Four of these cut the grass under a robotic mower, so we need 80,000 a year, plus spares. Each swings freely on a shoulder screw under a disc and must give way when it meets a stone.

Take the screw's axis as datum. It lies 53 mm from the disc's centre, and the cut is to be 180 mm wide. The shoulder is 5.4 mm across and 1.25 mm long between the disc and an 8.4 mm head. The disc turns at 2,850 rpm, in either direction. A fixed skirt stands 100 mm from the disc's centre. Grass is wet and acidic, soil is abrasive, and the owner changes the part with one screw.

A 180 mm cut has a 90 mm radius, so the tip must reach 37 mm from the screw. The blade is a plain strip, 45 x 15 mm, with 8 mm behind the screw's axis.

It is blanked from 0.8 mm stainless 420, which resists wet grass and can be hardened for an edge. After hardening, both long edges are ground at 20°, down to a 0.05 mm land at the lower face. With two edges the blade cuts in either direction and lasts longer.

The 5.7 mm hole has 0.3 mm of play on the shoulder, and the thickness leaves 0.45 mm along it, so the blade swings even with some dirt. It weighs about 3.5 g. At 2,850 rpm its centre of mass, some 68 mm out, pulls with about 21 N, which is light for the strip beside the hole.

CAD program (build123d, mm):

```python
"""Blade."""

import math
from build123d import *

CUT = Mode.SUBTRACT
SIDES = (1, -1)  # the long edges, at +y and -y


def flare(z0, z1, draft):
    return abs(z1 - z0) * math.tan(math.radians(draft))


def outline(corners, z=0.0, grow=0.0):
    """A level wire through corners (x, y, radius), anticlockwise, set outward by grow."""
    points, edges, ends = [Vector(c[0], c[1], z) for c in corners], [], []
    for k, corner in enumerate(corners):
        a, b = (points[k] - points[k - 1]).normalized(), (points[(k + 1) % len(points)] - points[k]).normalized()
        out = Vector(a.Y + b.Y, -a.X - b.X) / (1 + a.dot(b))
        p, turn = points[k] + out * grow, math.atan2(a.cross(b).Z, a.dot(b))
        r = max(corner[2] + math.copysign(1, turn) * grow, 0.4) if len(corner) > 2 and corner[2] else 0
        reach = r * math.tan(abs(turn) / 2)
        ends.append((p - a * reach, p - out.normalized() * math.copysign(r / math.cos(turn / 2) - r, turn), p + b * reach, r))
    for (start, middle, end, r), following in zip(ends, ends[1:] + ends[:1]):
        edges += [Edge.make_three_point_arc(start, middle, end)] if r else []
        edges.append(Edge.make_line(end, following[0]))
    return Wire(edges)


def prism(corners, z0, z1, draft=1.0, grow=0.0):
    return Solid.make_loft([outline(corners, z0, grow), outline(corners, z1, grow + flare(z0, z1, draft))], ruled=True)


def oblong(x0, x1, y0, y1, r=0):
    (x0, x1), (y0, y1) = sorted((x0, x1)), sorted((y0, y1))
    return [(x0, y0, r), (x1, y0, r), (x1, y1, r), (x0, y1, r)]


def crosswise(solid, side=1):
    """A feature drawn in (y, z) with its height along x, on the right or left."""
    solid = Plane.YZ * solid
    return solid if side > 0 else solid.mirror(Plane.YZ)


BLADE_REACH = 37
BLADE_HEEL = 8
BLADE_W = 15
BLADE_T = 0.8
BLADE_HOLE = 5.7
BLADE_BEVEL = 20
BLADE_OUTLINE, BLADE_LAND = oblong(-BLADE_HEEL, BLADE_REACH, -BLADE_W / 2, BLADE_W / 2, 0.5), 0.05

run = BLADE_T / math.tan(math.radians(BLADE_BEVEL))
with BuildPart() as blade:
    with BuildSketch():
        add(Face(outline(BLADE_OUTLINE)))
        Circle(BLADE_HOLE / 2, mode=CUT)
    extrude(amount=BLADE_T)
    add([crosswise(prism([(s * BLADE_W / 2, BLADE_LAND), (s * (BLADE_W / 2 + 1), 1), (s * (BLADE_W / 2 - run), BLADE_T + BLADE_LAND)][::s], -20, 50, 0)) for s in SIDES], mode=CUT)

result = blade.part
```
